Six torch hoses run along a robot's forearm over two posts. Each post needs a holder on top that keeps the bundle together and lets it slide.

- The hoses are two each of 19, 12 and 7 mm. They lie up to three high, about 55 mm in all.
- The post is a 50 mm square tube. Two long M6 screws run down inside it into the forearm, 17 mm before and behind its centre, along the hoses.
- A roller 60 mm long and 16 mm across closes the holder from above, on an M8 cross bolt. Fitters must be able to set it lower for fewer hoses.
- A snagged hose may pull the roller sideways with 200 N.

The yearly number is 800, for use in a dusty booth.

A U of flat bar gives a floor for the post and two cheeks for the roller, with no weld. I bend it from 50 × 4 mm S235 bar, as wide as the post, then drill and slot it and paint it.

The cheeks stand 60 mm apart, the roller's length, so the cross bolt clamps them onto it. Each has a 9 mm slot that lets the bolt sit anywhere from 79 down to 53 mm above the post. The room under the roller is then 67 to 41 mm, or 61 to 35 mm over the 6 mm heads of the post's screws, enough for three layers at the top setting.

If one cheek took the whole sideways pull, the moment where the bend meets the floor would be 200 × 77 = 15,400 N mm. Over a section modulus of 50 × 4² / 6 = 133 mm³, less 2 for the rounded edges, that is 118 MPa, about half of yield. The inner bend radius is 4 mm, equal to the thickness. Two 6.6 mm holes take the post's screws.

On square edges the hoses would chafe where they slide in and out of the yoke. So the inner edges of the floor and both cheeks, front and rear, are rounded to 1.5 mm. This is milled along the flat bar, before it is bent.

The model, in build123d:

```python
"""Hose yoke."""

import math
from dataclasses import dataclass
from build123d import *

WAYS = {"+X": (1, 0, 0), "-X": (-1, 0, 0), "+Y": (0, 1, 0), "-Y": (0, -1, 0), "+Z": (0, 0, 1), "-Z": (0, 0, -1)}
MIDDLE = ((0, 0),)
PITCH = {3: 0.5, 4: 0.7, 5: 0.8, 6: 1, 8: 1.25, 10: 1.5, 12: 1.75, 16: 1.5, 20: 2.5}  # M16 is the fine thread of sockets and unions
CLEARANCE = {3: 3.4, 4: 4.5, 5: 5.5, 6: 6.6, 8: 9, 10: 11, 12: 13.5}
COUNTERBORE = {3: 6.5, 4: 8, 5: 10, 6: 11, 8: 15, 10: 18, 12: 20}
DRILL_POINT = 140
STOCK = 3  # left on cast faces for machining
CORD = 2  # of all O-rings


def at(x=0, y=0, z=0, up="+Z", across=None):
    """A place whose own z points along up."""
    return Plane((x, y, z), WAYS[across or ("+Y" if up[1] == "X" else "+X")], WAYS[up]).location


def polar(radius, angle, centre=(0, 0)):
    return centre[0] + radius * math.cos(math.radians(angle)), centre[1] + radius * math.sin(math.radians(angle))


@dataclass(frozen=True)
class Holes:
    """Drilled, tapped or reamed holes under place; sink is a counterbore (diameter, height) above it."""
    place: Location
    spots: tuple
    d: float
    depth: float
    kind: str = "drilled"
    sink: tuple = ()

    @property
    def drill(self):
        """Diameter and full depth of the drill."""
        if self.kind == "tapped":
            return self.d - PITCH[self.d], self.depth + 2 * PITCH[self.d]
        return (round(self.d) - (0.2 if self.d <= 13 else 0.25), self.depth + 1) if self.kind == "reamed" else (self.d, self.depth)


@dataclass(frozen=True)
class Seat:
    """A bore under place with a lead-in; cored is the hole that is there before it is cut."""
    place: Location
    d: float
    depth: float
    cored: float = 0
    lead: float = 0.5


@dataclass(frozen=True)
class Facing:
    """A machined face, open at both ends of its length; where its -x end is shut by a wall, corner is the radius there."""
    place: Location
    length: float
    width: float
    stock: float = STOCK
    corner: float = 0


@dataclass(frozen=True)
class Groove:
    """A groove under place that squeezes an O-ring of that bore by a fifth."""
    place: Location
    bore: float

    @property
    def sizes(self):
        """Inner and outer diameter, and depth."""
        return self.bore - 0.6, self.bore + 2 * CORD + 0.6, 0.8 * CORD


@dataclass(frozen=True)
class Channel:
    """A groove for an O-ring along the band round these circles."""
    place: Location
    circles: tuple
    width, depth = CORD + 0.6, 0.8 * CORD


@dataclass(frozen=True)
class Undercut:
    """A circlip's groove under place, in the wall of a bore."""
    place: Location
    bore: float
    d: float
    width: float


@dataclass(frozen=True)
class Pocket:
    place: Location
    length: float
    width: float
    radius: float
    depth: float


@dataclass(frozen=True)
class Bolts:
    """A bolted joint. The heads bear on place, sunk by sink; the thread begins grip under them."""
    place: Location
    spots: tuple
    size: int
    length: float
    grip: float
    sink: float = 0
    head: str = "ISO4762"
    through: float = 0  # the wall, where the thread goes right through it

    @property
    def clear(self):
        return Holes(self.place, self.spots, CLEARANCE[self.size], self.grip + 0.5, sink=(COUNTERBORE[self.size], self.sink) if self.sink else ())

    @property
    def threads(self):
        return Holes(self.place * Pos(Z=-self.grip), self.spots, self.size, (self.through or self.length - self.grip) + 2 * PITCH[self.size], "tapped")


SHOULDER_AHEAD, SHOULDER_HEIGHT = 150, 565
LOWER_ARM = 1150
ELBOW_RISE = 190
SHOULDER_POSE = -60
SHOULDER = Pos(-SHOULDER_AHEAD, 0, SHOULDER_HEIGHT)
ARM = SHOULDER * Rot(Y=-90 - SHOULDER_POSE)  # x up the lower arm
ELBOW = Pos((ARM * Pos(X=LOWER_ARM)).position)
FORE = ELBOW * at(z=ELBOW_RISE, up="-X", across="-Y")  # z toward the wrist, y up
POSTS = (490, 1000)
POST_PAD = 58
POST_SIDE = 50
POST_HEIGHT = 97
POST_PLACES = [FORE * at(0, POST_PAD, z, "+Y") for z in POSTS]  # x across the forearm
YOKE_GAP, YOKE_THICK, YOKE_HEIGHT, YOKE_BOLT, YOKE_SLOT = 60, 4, 93, 79, 26  # the roller can be set so much lower
YOKE_EDGE = 1.5  # rounds the inner edges, front and rear, that the hoses slide over
POST_BOLTS = [Bolts(place * Pos(Z=POST_HEIGHT + YOKE_THICK), ((0, -17), (0, 17)), 6, 110, grip=POST_HEIGHT + YOKE_THICK) for place in POST_PLACES]
YOKE_CUTS = [Holes(at(z=YOKE_THICK), POST_BOLTS[0].spots, CLEARANCE[6], YOKE_THICK + 1),
             *(Pocket(at(way * (YOKE_GAP / 2 + YOKE_THICK), 0, YOKE_BOLT - YOKE_SLOT / 2, up, "+Z"), YOKE_SLOT + CLEARANCE[8], CLEARANCE[8], CLEARANCE[8] / 2, YOKE_THICK + 0.5)
               for way, up in ((1, "+X"), (-1, "-X")))]


def corners(points):
    """A polygon (x, y, corner radius), counter-clockwise, as the circles that round its corners; hollow corners get a negative radius."""
    circles = []
    for k, (x, y, radius) in enumerate(points):
        here = Vector(x, y)
        back, on = ((Vector(*points[j % len(points)][:2]) - here).normalized() for j in (k - 1, k + 1))
        centre = here + (back + on) * (radius / abs(back.cross(on).Z))
        circles.append((centre.X, centre.Y, math.copysign(radius, on.cross(back).Z)))
    return tuple(circles)


def tangents(circles):
    """The straight from each circle to the next."""
    lines = []
    for (x0, y0, r0), (x1, y1, r1) in zip(circles, circles[1:] + circles[:1]):
        out = math.degrees(math.atan2(y1 - y0, x1 - x0) - math.acos((r0 - r1) / math.hypot(x1 - x0, y1 - y0)))
        lines.append((polar(r0, out, (x0, y0)), polar(r1, out, (x1, y1))))
    return lines


def outline(circles, inset=0):
    """The face that a band round these circles closes."""
    circles = tuple((x, y, r - inset) for x, y, r in circles)
    with BuildSketch() as sketch:
        if len(circles) == 1:
            with Locations(circles[0][:2]):
                Circle(circles[0][2])
        else:
            lines = tangents(circles)
            with BuildLine():
                for (a, b), (c, _) in zip(lines, lines[1:] + lines[:1]):
                    straight = Line(a, b)
                    if math.dist(b, c) > 0.001:
                        TangentArc(b, c, tangent=straight % 1)
            make_face()
    face = sketch.face()
    return face if face.normal_at().Z > 0 else -face


def spun(section):
    """A body of revolution about z from points (diameter, z)."""
    with BuildPart() as body:
        with BuildSketch(Plane.XZ):
            Polygon(*[(d / 2, z) for d, z in section], align=None)
        revolve(axis=Axis.Z)
    return body.part


def hollow_of(feature):
    """The room that one machined feature leaves, about its own place."""
    if isinstance(feature, Holes):
        drill, deep = feature.drill
        top = [(0, feature.sink[1]), feature.sink, (feature.sink[0], 0)] if feature.sink else [(0, 0)]
        step = [(feature.d, -feature.depth), (drill, -feature.depth)] * (drill != feature.d)
        return spun([*top, (feature.d, 0), *step, (drill, -deep), (0, -deep - point_of(drill))])
    if isinstance(feature, Seat):
        mouth = [(feature.d + 2 * feature.lead, 0)] * bool(feature.lead)
        return spun([(0, 0), *mouth, (feature.d, -feature.lead), (feature.d, -feature.depth), (0, -feature.depth)])
    if isinstance(feature, Groove):
        inner, outer, deep = feature.sizes
        return spun([(inner, 0), (outer, 0), (outer, -deep), (inner, -deep)])
    if isinstance(feature, Undercut):
        return spun([(0, 0), (feature.d, 0), (feature.d, -feature.width), (0, -feature.width)])
    if isinstance(feature, Channel):
        return plate(outline(feature.circles, -feature.width / 2) - outline(feature.circles, feature.width / 2), -feature.depth)
    with BuildPart() as room:
        with BuildSketch() as plan:
            if isinstance(feature, Facing):
                Rectangle(feature.length, feature.width)
                if feature.corner:
                    fillet(plan.vertices().group_by(Axis.X)[0], feature.corner)
            elif 2 * feature.radius < feature.width:
                RectangleRounded(feature.length, feature.width, feature.radius)
            else:
                SlotOverall(feature.length, feature.width)
        extrude(amount=feature.stock + 1 if isinstance(feature, Facing) else -feature.depth)
    return room.part


def point_of(drill):
    """The length of a drill's point; drills over 25 cut a flat floor."""
    return 0 if drill > 25 else drill / 2 / math.tan(math.radians(DRILL_POINT / 2))


def machine(features):
    """Takes faces, seats, pockets and hole patterns from the piece that is being built."""
    for feature in features:
        room = hollow_of(feature)
        with Locations(feature.place), Locations(*(feature.spots if isinstance(feature, Holes) else MIDDLE)):
            add(room, mode=Mode.SUBTRACT)


def plate(face, thick, cuts=()):
    with BuildPart() as piece:
        extrude(face, thick)
        machine(cuts)
    return piece.part


def side(y):
    """The place for outlines in x and z; heights count toward -y."""
    return at(y=y, up="-Y")


inner, outer, t = YOKE_GAP / 2, YOKE_GAP / 2 + YOKE_THICK, YOKE_THICK
section = corners(((-outer, 0, 2 * t), (outer, 0, 2 * t), (outer, YOKE_HEIGHT, 0), (inner, YOKE_HEIGHT, 0),
                   (inner, t, t), (-inner, t, t), (-inner, YOKE_HEIGHT, 0), (-outer, YOKE_HEIGHT, 0)))
with BuildPart() as yoke:
    extrude(side(0) * outline(section), POST_SIDE / 2, both=True)
    ends = yoke.faces().sort_by(Axis.Y)
    fillet([edge for end in (ends[0], ends[-1]) for edge in end.edges() if abs(edge.center().X) < inner + 0.1 and edge.center().Z > t - 0.1], YOKE_EDGE)
    machine(YOKE_CUTS)

result = yoke.part
```
